A long, thin coil spring pushes the sliding lock pin of a drone's folding arm. Left alone it would buckle. This part keeps it straight and travels with the pin.

Distances run from the flat on the pin, where the spring starts:
- The pin is round, 3.92 mm in diameter. It has an M2 thread square to the flat, 3.36 mm deep on the thread's axis and open at the far side, with a mouth of 2.3 mm. Nothing may stand out there.
- The spring has an inside diameter of 3.5 mm.
- A fixed seat starts at 22.6 mm and is 8.5 mm long, with a bore of 3.2 mm. The pin moves up to 11 mm toward it.
- The part must never leave that bore.
- At assembly it can be reached only from the seat's end.
- Outdoor use; 1,200 a year.

It has to slide inside both spring and seat without rusting, so I take 3 mm stainless 303 bar and use its drawn surface as it is. That leaves 0.1 mm a side in the seat and 0.25 mm in the spring.

The rod is 30 mm long behind its shoulder. At rest it reaches 30 − 22.6 = 7.4 mm into the seat's bore; when the pin is pulled it only goes deeper.

The front end is turned down to an M2 thread. The tip is 3.1 mm long. The pin is round, and at the rim of the tip's 1.4 mm end face its surface is only 3.23 mm from the flat, so a tip of 3.3 mm, though short of the far side on the thread's axis, would stand out there by 0.07 mm. This one stays 0.13 mm inside and still has 2 mm of thread. A relief of 1.5 mm diameter and 1.1 mm length behind the thread lets the shoulder pull flat against the pin. The 3 mm shoulder is wider than the 2.3 mm mouth, so it has metal to sit on.

The back end has a 1.5 mm hexagon socket, since a key from behind is the only way to turn it.

CAD program (build123d, mm):

```python
"""Spring guide."""

import math
from build123d import *

M2 = 2
DRILL_POINT = 118
EDGE = 0.3  # chamfer on both ends
SOCKET_DEPTH, SOCKET_PILOT_DEPTH, SOCKET_PILOT_OVER = 2, 3, 0.05  # broached key sockets, and their pilot holes over the flats
GUIDE_D = 3
GUIDE_L = 30
GUIDE_TIP = 3.1  # keeps the rim of its end face inside the round lock pin
GUIDE_RELIEF_D, GUIDE_RELIEF_L, GUIDE_KEY = 1.5, 1.1, 1.5
UP = (Align.CENTER, Align.CENTER, Align.MIN)
DOWN = (Align.CENTER, Align.CENTER, Align.MAX)


def key_socket(key):
    """The room of a broached hexagon socket and its pilot hole, from z = 0 down."""
    pilot = (key + SOCKET_PILOT_OVER) / 2
    point = pilot / math.tan(math.radians(DRILL_POINT / 2))
    with BuildPart() as room:
        with BuildSketch(Plane.XZ):
            Polygon((0, 0), (0, -SOCKET_PILOT_DEPTH - point), (pilot, -SOCKET_PILOT_DEPTH), (pilot, 0), align=None)
        revolve(axis=Axis.Z)
        with BuildSketch():
            RegularPolygon(key / 2, 6, major_radius=False)
        extrude(amount=-SOCKET_DEPTH)
    return room.part


with BuildPart() as guide:
    Cylinder(GUIDE_D / 2, GUIDE_L, align=DOWN)
    Cylinder(GUIDE_RELIEF_D / 2, GUIDE_RELIEF_L, align=UP)
    with Locations((0, 0, GUIDE_RELIEF_L)):
        Cylinder(M2 / 2, GUIDE_TIP - GUIDE_RELIEF_L, align=UP)
    rims = guide.edges().filter_by(GeomType.CIRCLE).sort_by(Axis.Z)
    chamfer([rims[0], rims[-1]], EDGE)
    with Locations(Pos(0, 0, -GUIDE_L) * Rot(180, 0, 0)):
        add(key_socket(GUIDE_KEY), mode=Mode.SUBTRACT)

result = guide.part
```
